- The link between a robot's roll axis (x) and its bend axis (y). The two cross at the datum. Drive shafts and bevel gears run inside in grease.
- At x = 293: roll reducer, 240 face, 100 spigot, sixteen M12 on a 216 circle, at ±7° and ±21° from the y and z axes.
- Shaft bearing, 100 outside, from x = 72 to 97; it goes in from the reducer's end. Bevel gear, 90 across, from x = 30 to 72.
- At y = 75: bend reducer, 96 spigot, M16 screws at 30° steps on a 130 circle, the first 15° from x. Not all are needed.
- At y = −70: seal 110 × 8, then bearing 110 × 13.
- The hand swings ±122°. Its left side passes at y = −75, also beside the neck, and its foot at 92 from the bend axis.
- Zero dots to face: the roll reducer's at x = 303, z = −148, and the hand's at y = −83, z = 92.
- Loads: 8.5 kN m of bending torque at peak, as much roll torque, 6.9 kN of weight at the datum.
- IP67; 400 a year.

Two crossing bores full of gears suggest a hollow T. I cast it in ductile iron round a T-shaped core, then turn and bore it.

The hand's side sets the neck's size. At full bend it lies along the neck at 75, so the neck stays within a radius of 69 for its first 228. Round the 100 bore that leaves a wall of 17 to 19. Where the neck leaves the barrel, (8.5 + 6.87 × 0.085) kN m over 163 cm³ is 56 MPa. The roll torque, 8.5 kN m over 326 cm³, adds 26 MPa of shear. Together they come to √(56² + 3 × 26²) = 72 MPa, far below ductile iron's yield. Past the hand it swells to a flange of 250, 50 thick.

The barrel is 170 across, so the foot clears it by 7.

I use ten of the twelve M16 places. At the two nearest the neck, the drill would break into the bevel gear's room.

The neck is bored 100 down to x = 72, which gives the bearing its shoulder, and 93 beyond it. Two M8 ports let grease in and out.

The flange's zero dot is on the underside, at z = −125, because the roll reducer's is underneath. Set to zero by a dot on top, the roll axis would be half a turn out and the hand would bend the wrong way.

CAD program (build123d, mm):

```python
"""Wrist body."""

import math
from typing import NamedTuple
from build123d import *

UP, DOWN, LEFT, RIGHT, FRONT, REAR = (0, 0, 1), (0, 0, -1), (0, -1, 0), (0, 1, 0), (-1, 0, 0), (1, 0, 0)
CENTRE = [(0, 0)]
PITCH = {3: 0.5, 4: 0.7, 5: 0.8, 6: 1, 8: 1.25, 10: 1.5, 12: 1.75, 16: 2, 20: 2.5, 24: 3, 75: 2}
CLEARANCE = {3: 3.4, 4: 4.5, 5: 5.5, 6: 6.6, 8: 9, 10: 11, 12: 13.5, 16: 17.5, 20: 22}
CAP_HEAD = {3: (5.5, 2.5), 4: (7, 3), 5: (8.5, 4), 6: (10, 5), 8: (13, 6), 10: (16, 8), 12: (18, 10), 16: (24, 14), 20: (30, 17)}
FLAT_HEAD = 2.24  # ISO 10642, times the thread
TIGHT, SNUG = 0.02, 0.012  # a shaft over its bearing or gear, above 20 mm and up to it
STOCK = 4  # on cast faces that are machined


def facing(way, x=0, y=0, z=0):
    """A face through (x, y, z) that looks along way."""
    return Plane((x, y, z), x_dir=RIGHT if way[0] else REAR, z_dir=way)


def polar(radius, angle):
    return radius * math.cos(math.radians(angle)), radius * math.sin(math.radians(angle))


def circle_of(count, diameter, first=0):
    return [polar(diameter / 2, first + 360 * k / count) for k in range(count)]


class Holes(NamedTuple):
    """Holes that go into a face; tapped ones have a thread of size d to that depth, and a countersink is given by its diameter."""
    plane: Plane
    points: list
    d: float
    depth: float
    tapped: bool = False
    countersink: float = 0


class Seat(NamedTuple):
    """A machined bore that goes into a face, with its lead-in."""
    plane: Plane
    d: float
    depth: float
    lead: float = 1


class Screws(NamedTuple):
    """A set of screws, class 12.9, set with thread-locking compound, which also seals threads that run into a gear room.

    The plane is the joint face and looks toward the heads; grip is what they clamp.
    """
    name: str
    plane: Plane
    points: list
    size: int
    grip: float
    length: int
    countersunk: bool = False

    @property
    def seats(self):
        return self.plane.offset(self.grip)

    @property
    def through(self):
        return Holes(self.seats, self.points, CLEARANCE[self.size], self.grip, countersink=self.countersunk * FLAT_HEAD * self.size)

    @property
    def tapped(self):
        return Holes(self.plane, self.points, self.size, self.length - self.grip + 2 * PITCH[self.size], True)

    def sunk(self, depth):
        return Holes(self.seats.offset(depth), self.points, CAP_HEAD[self.size][0] + 2, depth)

    def places(self, *frames):
        return [frame * self.seats.location * Pos(x, y) for frame in frames for x, y in self.points]

    def copies(self, *sets):
        return [f"{self.name}-{k * len(self.points) + n + 1}" for k in sets or [0] for n in range(len(self.points))]


def on(face, feature):
    """A mating piece's holes or seat, laid on the face that takes that piece."""
    return feature._replace(plane=Plane(face.location * feature.plane.location))


def witness_mark(way, x, y, z):
    """One of two drilled dots that face each other across a joint at its zero; the encoder is mastered by them."""
    return Holes(facing(way, x, y, z), CENTRE, 4, 3)


class Bearing(NamedTuple):
    name: str
    bore: float
    outside: float
    width: float
    grams: int

    @property
    def seat(self):
        """The housing's bore, N7."""
        return self.outside - (TIGHT if self.bore > 20 else SNUG)


NECK_BEARING = Bearing("ball bearing 6309-2RS", 45, 100, 25, 840)
TILT_BEARING = Bearing("ball bearing 16014", 70, 110, 13, 440)
J5_CARRIER_SCREWS = Screws("J5 carrier screw", Plane.XY, circle_of(12, 130, 15)[1:-1], 16, 78, 100)
NECK_END, NECK_FLANGE_T = 293, 50
NECK = [(0, 0), (66, 0), (69, 228), (80, NECK_END - NECK_FLANGE_T - STOCK), (80, NECK_END - NECK_FLANGE_T), (125, NECK_END - NECK_FLANGE_T), (125, NECK_END), (0, NECK_END)]
BARREL_R, BARREL_END_R = 85, 80
NECK_FACE, BARREL_LEFT, BARREL_RIGHT = facing(REAR, NECK_END), facing(LEFT, y=-70), facing(RIGHT, y=75)
NECK_SCREWS = Screws("Neck screw", facing(FRONT, NECK_END), [polar(108, q + a) for q in range(0, 360, 90) for a in (-21, -7, 7, 21)], 12, NECK_FLANGE_T, 70)
NECK_SEAT, NECK_CORE, BARREL_CORE = Seat(NECK_FACE, NECK_BEARING.outside, NECK_END - 72), 92, 88
BEVEL_ROOM, BEVEL_CORE = Seat(NECK_FACE, 93, NECK_END - 30, 0), 86  # bored in line with the seat, round the large bevel gear
TILT_SEAL = (70, 110, 8)
BARREL_SEATS = [Seat(BARREL_LEFT, TILT_BEARING.seat, TILT_SEAL[2] + TILT_BEARING.width), Seat(BARREL_RIGHT, 96, 126)]
WRIST_GREASE = [Holes(facing(side, z=side[2] * BARREL_R), CENTRE, 8, 38, True) for side in (UP, DOWN)]
WRIST_MARKS = [witness_mark(DOWN, NECK_END - 8, 0, -125), witness_mark(UP, 0, -62, 81.5)]  # the roll reducer's dot is underneath, the hand's on top


def profile(points, radius=0, rounded=()):
    """A half section in the XZ plane through (radius, z); the corners numbered in rounded get that radius."""
    with BuildSketch() as sketch:
        with BuildLine():
            Polyline(*points, close=True)
        make_face()
        for k in rounded:
            fillet(sketch.vertices().sort_by_distance((*points[k], 0))[0], radius)
    return Plane.XZ * sketch.sketch


def disc(d, at=(0, 0)):
    with BuildSketch() as sketch:
        with Locations(at):
            Circle(d / 2)
    return sketch.sketch


def spun(plane, section):
    """A half section revolved about the plane's normal."""
    with BuildPart() as part:
        revolve(section, Axis.Z)
    return plane * part.part


def drilled_depth(holes):
    return holes.depth + 2 * PITCH[holes.d] if holes.tapped else holes.depth


def drill(*patterns):
    """Cuts holes into the piece that is being built. A thread is plain, with its core hole and the drill's point below it."""
    cutters = []
    for holes in patterns:
        r, deep = holes.d / 2, drilled_depth(holes)
        mouth = [(holes.countersink / 2, 0), (r, r - holes.countersink / 2)] if holes.countersink else [(r, 0)]
        points = [(0, 0), *mouth, (r, -holes.depth)]
        if holes.tapped:
            core = r - PITCH[holes.d] / 2
            points += [(core, -holes.depth), (core, -deep), (0, -deep - 0.6 * core)]
        else:
            points += [(0, -deep)]
        cutter = spun(Plane.XY, profile(points))
        cutters += [holes.plane.location * Pos(x, y) * cutter for x, y in holes.points]
    add(cutters, mode=Mode.SUBTRACT)


def bore(*seats):
    """Cuts seats into the piece that is being built."""
    for plane, d, depth, lead in seats:
        mouth = [(d / 2 + lead, 0), (d / 2, -lead)] if lead else [(d / 2, 0)]
        add(spun(plane, profile([(0, 0), *mouth, (d / 2, -depth), (0, -depth)])), mode=Mode.SUBTRACT)


def blend(builder, radius):
    """Rounds the seam that the last feature left on the piece."""
    fillet(builder.edges(Select.NEW), radius)


def wrist_body_outside():
    with BuildPart() as body:
        with BuildSketch():
            with BuildLine():
                left, right = BARREL_LEFT.origin.Y, BARREL_RIGHT.origin.Y
                ThreePointArc((-BARREL_END_R, left), (-BARREL_R, 0), (-BARREL_END_R, right))
                Polyline((-BARREL_END_R, right), (0, right), (0, left), (-BARREL_END_R, left))
            make_face()
        revolve(axis=Axis.Y)
        add(spun(facing(REAR), profile(NECK, 12, [2])))
        blend(body, 3)
    return body.part


def wrist_body_room():
    with BuildPart() as room:
        extrude(Plane.XZ * disc(BARREL_CORE), 110, both=True)
        extrude(Plane.YZ * disc(BEVEL_CORE), NECK_END)
        extrude(NECK_FACE.offset(STOCK - NECK_SEAT.depth) * disc(NECK_CORE), NECK_SEAT.depth + 46)
    return room.part


with BuildPart() as body:
    add(wrist_body_outside())
    add(wrist_body_room(), mode=Mode.SUBTRACT)
    bore(NECK_SEAT, BEVEL_ROOM, *BARREL_SEATS)
    drill(NECK_SCREWS.through, on(BARREL_RIGHT, J5_CARRIER_SCREWS.tapped), *WRIST_GREASE, *WRIST_MARKS)

result = body.part
```
